Close the front of a robot's wrist head, where the tool flange turns. The datum is the head's face; angles count from the side where its outline is offset. The head's widest outline is an arc R64 centred 6 mm off the axis, running into two R20 corners at (-29, ±38), and you may not stand out beyond it.

A crossed roller bearing lies flush with the face. Clamp its outer ring, 86 mm outside and 75 inside, and nothing else. The flange is 75 mm and runs in a 75 × 85 × 6 lip seal that you must hold true to the axis. The torch adapter, 98 mm across, starts at 16 mm. Six M4 threads stand on a 104 mm circle at ±30, ±85 and ±133°, and two 4 mm pins at 58° and -108°. A 5 mm gauge pin must enter your edge at -57°. Grease stays in and weld dust out. The tool weighs 6 kg. 400 a year.

The seal must run true and the bearing must be gripped for certain, so I mill the cover from 6061 plate. The seal's seat and both pin holes are finished in one clamping.

To grip the ring only, a land of 85.5 mm stands 0.2 mm proud of the underside. It touches the bearing first and leaves a gap of 0.2 mm round it, which a 2 mm O-ring in a face groove seals.

The cover is 12 mm thick: 6 mm for the lip seal in its 85 mm seat, and 6 mm behind it with an 80 mm bore that clears the flange. That leaves 4 mm to the torch adapter. The six screw heads are sunk 4.5 mm, so the adapter passes over them. The outline stays 0.5 mm inside the head's widest one, so a small mismatch doesn't stand out beyond it. The 5 mm gauge hole sits at mid-height in the edge, about 5 mm deep.

CAD program (FreeCAD, mm):

```python
"""Head cover. Clamps the outer ring of the J6 bearing and holds the flange's seal."""

import math
import FreeCAD as App
import Part
from FreeCAD import Vector

Z = Vector(0, 0, 1)
LEAD = 0.6  # lead-in chamfer of seats and spigots
CLEAR = {3: 3.4, 4: 4.5, 5: 5.5, 6: 6.6, 8: 9, 10: 11, 12: 13.5}
JIG_POINT = math.tan(math.radians(31))  # height of a drill's point over its radius: 118 degrees in a jig
REAM = 0.2
CORD, GROOVE_W, GROOVE_DEPTH = 2, 3, 1.5  # O-ring and its groove; with the 0.2 gap under the cover it is squeezed by 0.3, or 15%


def polar(r, angle):
    return r * math.cos(math.radians(angle)), r * math.sin(math.radians(angle))


def ring(z, circle, angles):
    """Points on a bolt circle."""
    return [Vector(*polar(circle / 2, a), z) for a in angles]


def arcs(circles, grow=0):
    """The arcs (start, middle, end) of a line led anticlockwise round circles (u, v, r). A negative r makes a hollow."""
    normals = []
    for (u0, v0, r0), (u1, v1, r1) in zip(circles, circles[1:] + circles[:1]):
        normals.append(math.atan2(v1 - v0, u1 - u0) - math.acos((r0 - r1) / math.hypot(u1 - u0, v1 - v0)))
    out = []
    for (u, v, r), enter, leave in zip(circles, normals[-1:] + normals, normals):
        sweep = (leave - enter) % math.tau if r > 0 else -((enter - leave) % math.tau)
        out.append([(u + (r + grow) * math.cos(a), v + (r + grow) * math.sin(a)) for a in (enter, enter + sweep / 2, leave)])
    return out


def outline(circles, z=0, grow=0):
    """The face inside those arcs and their tangents."""
    bends = [[Vector(u, v, z) for u, v in bend] for bend in arcs(circles, grow)]
    edges = []
    for bend, following in zip(bends, bends[1:] + bends[:1]):
        edges += [Part.Arc(*bend).toShape(), Part.makeLine(bend[2], following[0])]
    return Part.Face(Part.Wire(edges))


ZERO_HOLE, SMALL_PIN = (5, 6), (4, 12)  # diameter and length
HEAD = [(6, 0, 64), (-29, 38, 20), (-29, -38, 20)]  # the head's widest outline: flat on the -X side
HEAD_COVER_T = 12
HEAD_COVER_INSET = 0.5
HEAD_CIRCLE, HEAD_ANGLES, HEAD_PIN_ANGLES = 104, (30, 85, 133, -30, -85, -133), (58, -108)
J6_BEARING = (70, 86, 8)
HIDDEN_SIDE = -57  # where J6 has its zero holes
HEAD_R = 67
HEAD_SINK = (7.5, 4.5)  # counterbore: diameter, depth
HEAD_LAND, HEAD_GAP = J6_BEARING[1] - 0.5, 0.2  # the cover bears on the bearing by a land, and an O-ring bridges the gap round it
HEAD_GROOVE = 88
J6_ZERO_WAY = Vector(*polar(1, HIDDEN_SIDE), 0)
HEAD_COVER_SEAT = [(85, 6), (80, HEAD_COVER_T)]  # diameter, depth

cover = outline(HEAD, HEAD_GAP, -HEAD_COVER_INSET).extrude(Z * (HEAD_COVER_T - HEAD_GAP))
cover = cover.fuse(Part.makeCylinder(HEAD_LAND / 2, HEAD_GAP)).removeSplitter()

# A stepped bore, with a lead-in on the step that fits
(fit_d, fit_depth), (bore_d, bore_depth) = HEAD_COVER_SEAT
cover = cover.cut(Part.makeCylinder(bore_d / 2, bore_depth))
cover = cover.cut(Part.makeCylinder(fit_d / 2, fit_depth, Vector(0, 0, HEAD_COVER_T - fit_depth)))
cover = cover.cut(Part.makeCone(fit_d / 2, fit_d / 2 + LEAD, LEAD, Vector(0, 0, HEAD_COVER_T - LEAD)))

# Screw holes and dowel holes
for p in ring(0, HEAD_CIRCLE, HEAD_ANGLES):
    cover = cover.cut(Part.makeCylinder(CLEAR[4] / 2, HEAD_COVER_T, p))
    cover = cover.cut(Part.makeCylinder(HEAD_SINK[0] / 2, HEAD_SINK[1], p + Z * (HEAD_COVER_T - HEAD_SINK[1])))
for p in ring(0, HEAD_CIRCLE, HEAD_PIN_ANGLES):
    cover = cover.cut(Part.makeCylinder(SMALL_PIN[0] / 2, HEAD_COVER_T, p))

# A face groove for an O-ring of that bore
middle = HEAD_GROOVE + CORD
groove_at = Vector(0, 0, HEAD_GAP)
groove = Part.makeCylinder((middle + GROOVE_W) / 2, GROOVE_DEPTH, groove_at)
groove = groove.cut(Part.makeCylinder((middle - GROOVE_W) / 2, GROOVE_DEPTH, groove_at))
cover = cover.cut(groove)

# One of the two holes at an axis that lie in line when it stands at zero: a gauge with two pins then enters both
d, depth = ZERO_HOLE
mouth = Z * (HEAD_COVER_T / 2) + J6_ZERO_WAY * (HEAD_R - HEAD_COVER_INSET + 1)
zero_hole = Part.makeCylinder(d / 2, depth, mouth, -J6_ZERO_WAY)
point = Part.makeCone(d / 2, 0, (d - REAM) / 2 * JIG_POINT, mouth - J6_ZERO_WAY * depth, -J6_ZERO_WAY)
cover = cover.cut(zero_hole.fuse(point))

result = cover.removeSplitter()
Part.show(result)
```
